A strapped-down battery slides on a bare plate when a drone brakes. This part goes between the two and stops that.

The plate is flat and 41 mm wide in the middle. Taking x from its centre line and y toward the tail, screw heads 5.7 mm across and 1.65 mm high stand at (±27, -46) and (±25, 21). The battery must not rest on them.

The plate's slots stay open. Each is a slanted four-sided opening, 8 mm long along y, and its outer end lies further to the tail. Three pairs run from x = 5 to 14.5, set back 8 mm at the outer end, with inner front corners at y = -47, -26 and -5. Three pairs run from x = 4.5 to 10.5, set back 5.5 mm, with corners at y = 14, 33.5 and 52.

Battery and payload press with 40 N. Outdoor use, up to 40 °C; 3,000 a year.

Grip and weathering point to EPDM sheet. The thickness comes from the screw heads: at 2 mm the battery stands 0.35 mm above them, and 40 N spread over the pad hardly compresses it.

The pad stays inside the heads rather than going round them. Its edge passes about 2 mm from each, so it can be laid by hand without a jig. It runs from about y = -61 at its rounded front point to about 52 at the back, where its notched edge stops about 4 mm short of the plate's last pair of slots.

The ten slots repeat the plate's other five pairs, with the same 1.1 mm corners, so the openings stay clear and also show whether the pad lies straight when it is glued down. Outline and slots are all straight cuts through one sheet, so a die makes the whole piece.

The model, in CadQuery:

```python
"""Battery pad."""

import cadquery as cq

PAD_T = 2
WINDOW_R = 1.1  # corner radius, as in the plate's slots
WIDE_SLOTS = (5, 14.5, 8, 8, (-47, -26, -5))
NARROW_SLOTS = (4.5, 10.5, 8, 5.5, (14, 33.5))
PAD_EDGE = [(0, -63, 3), (11, -50, 2), (21.5, -49.5, 2), (22, -41, 3), (18.5, -35, 3), (18.5, 10, 3), (20, 14, 3), (20, 25, 3), (15, 31, 3), (14.5, 50, 2), (11, 52.5, 2), (0, 43, 3)]


def whole(half):
    return half + [(-x, y, r) for x, y, r in reversed(half) if x]


def chevrons(*rows):
    slots = cq.Workplane("XY")
    for x0, x1, length, rise, ys in rows:
        for y in ys:
            slots = slots.polyline([(x0, y), (x1, y + rise), (x1, y + rise + length), (x0, y + length)]).close()
    return slots.extrude(PAD_T).edges("|Z").fillet(WINDOW_R).mirror("YZ", union=True)


outline = whole(PAD_EDGE)
pad = cq.Workplane("XY").polyline([(x, y) for x, y, r in outline]).close().extrude(PAD_T)
for radius in (2, 3):
    corners = [(x, y) for x, y, r in outline if r == radius]
    pad = (
        pad.edges("|Z")
        .filter(lambda e: (round(e.Center().x, 3), round(e.Center().y, 3)) in corners)
        .fillet(radius)
    )

result = pad.cut(chevrons(WIDE_SLOTS, NARROW_SLOTS))
```
